A gear reducer with its motor and pinion, 51 kg together, is screwed to the inside of an upright steel wall and can slide up and down by 1 mm in all to set the play of its pinion under a large ring gear. This part holds the M12 x 50 jack screw that lifts the reducer from below: the screw's axis is vertical, 12.5 mm from the wall, and its tip meets the reducer's lower edge. It carries 0.5 kN during setting, and up to 11 kN of tooth force if the reducer's own screws should slip. A lock nut and the screw's head must fit below it, and 20 are needed a year.

What the screw needs is a firm thread close under the reducer. A short piece of square bar, welded to the wall, gives this with one tapped hole.

The bar is 25 x 25 mm S235. Its middle then lies 12.5 mm from the wall, where the screw must stand, and the M12 thread is 25 mm long, about two diameters. That is ample for 11 kN. A length of 60 mm gives the welds along the wall enough run on both sides of the hole.

With the block's top 8 mm below the reducer, its underside is 33 mm down. The screw's head sits at 50 mm, which leaves 17 mm for a nut 10.8 mm high.

It is sawn, drilled and tapped, and only then welded on, with a screw in the thread to keep spatter out: 12.5 mm from the wall there is no room for a drill chuck. The seam under the block leaves out the middle 25 mm, since the nut's corners come within 2.1 mm of the wall.

CAD program (CadQuery, mm):

```python
"""Mesh block. The origin is its middle; y points up, along the screw, and the +z face lies on the wall."""

import cadquery as cq

MESH_BLOCK, MESH_SCREW = (60, 25, 25), (12, 50)

result = cq.Workplane("XY").box(*MESH_BLOCK).faces("<Y").workplane().hole(MESH_SCREW[0])
```
